The lid of a grilling basket is joined to its trough by three identical links at the front, where a 3 mm wire of the lid lies directly on a 3 mm wire of the trough. The links must let the lid swing right over, beyond 180 degrees, and they share a gap 13.2 mm wide between two lengthwise wires of the lid. The catch and the food together pull the two front wires apart with about 5 N, which may all fall on one link; everything is coated after assembly and used over a fire, and 600,000 links are needed a year.

A plain ring, loose on both wires, lets the lid turn and also swing round the trough's wire, so no fixed hinge axis has to be lined up. The inside diameter is 8.1 mm. The two wires take up 6 mm of it, which leaves 2.1 mm of slack for the coat and for free turning.

The ring is 1.2 mm S355 wire, so three of them take only 3.6 mm of the 13.2 mm gap and can slide freely. With all 5 N on one ring, the bending is about 0.32 × 5 × 4.65 = 7.4 N·mm, or 44 MPa over 0.17 mm³.

It is coiled on a mandrel and cut with a 0.2 mm gap. After it is closed round both wires, the gap is butt welded like a chain link, because an open ring can spread if the lid is forced. It isn't welded to either wire.

CAD program (CadQuery, mm):

```python
"""Hinge ring."""

from math import degrees
import cadquery as cq

RING_D = 1.2
RING_OUTSIDE = 10.5
RING_GAP = 0.2  # closed by the weld
RING_R = (RING_OUTSIDE - RING_D) / 2

gap = degrees(RING_GAP / RING_R)

wire = (
    cq.Workplane("YZ")
    .center(0, 0)
    .moveTo(0, RING_R)
    .circle(RING_D / 2)
    .revolve(360 - gap, (0, 0, 0), (1, 0, 0))
    .rotate((0, 0, 0), (0, 1, 0), gap / 2)
)

result = wire
```
